A test panel, 50 mm wide and 0.3 to 3 mm thick, is held down at each end by a bar across the table. You're designing that bar; a tester has two, so 600 a year.

The table is 85 mm wide and 10 mm thick. Its M5 threads lie 31.5 mm either side of the middle and 7.5 mm in from the table's end. The bought thumb screws are M5 x 16 with a head 15 mm across, and can pull 200 N each. Keep at least 5 mm of thread engaged on the thickest panel, and don't let the screw come out under the bare table.

Sunk screw heads in the table, in holes 6 mm across, lie between 3.5 and 9.5 mm from its end; cover them. The bar may reach no more than 15.5 mm in from the end, and the pencil holder passes 13 mm above the panel.

The screw length brackets the thickness. At 7 mm, 16 - 7 - 3 = 6 mm of thread holds on the thickest panel, and 9 mm on the bare table, which is 1 mm short of coming through. The holder still passes 6 mm above.

For strength I take the worst case, something narrow under the middle of the bar: 200 N x 31.5 mm on a section of 15 x 7 mm gives 51 MPa. Aluminium 6061-T6 yields at about 275 MPa, so the bar stays straight. It's light to handle too, and anodising stands up to the wiping.

The width is 15 mm, centred on the screws. That matches their heads, covers the sunk screws, and ends within the 15.5 mm allowed. The length is the table's 85 mm. Two 5.5 mm holes let the bar drop over its screws and settle on an uneven panel. It is milled from flat bar, with the upright edges broken.

CAD program (CadQuery, mm):

```python
"""Clamp bar."""

import cadquery as cq

CLEAR = {3: 3.4, 4: 4.5, 5: 5.5}  # ISO 273 medium
EDGE = 0.6  # bright chamfer on the aluminium bars
TABLE_W = 85
BAR_W = 15
BAR_T = 7
CLAMP_Y = 31.5
SIDES = (-1, 1)

result = (
    cq.Workplane("XY")
    .box(BAR_W, TABLE_W, BAR_T, centered=(True, True, False))
    .edges("|Z")
    .chamfer(EDGE)
    .faces(">Z")
    .workplane(origin=(0, 0, BAR_T))
    .pushPoints([(0, s * CLAMP_Y) for s in SIDES])
    .hole(CLEAR[5])
)
```
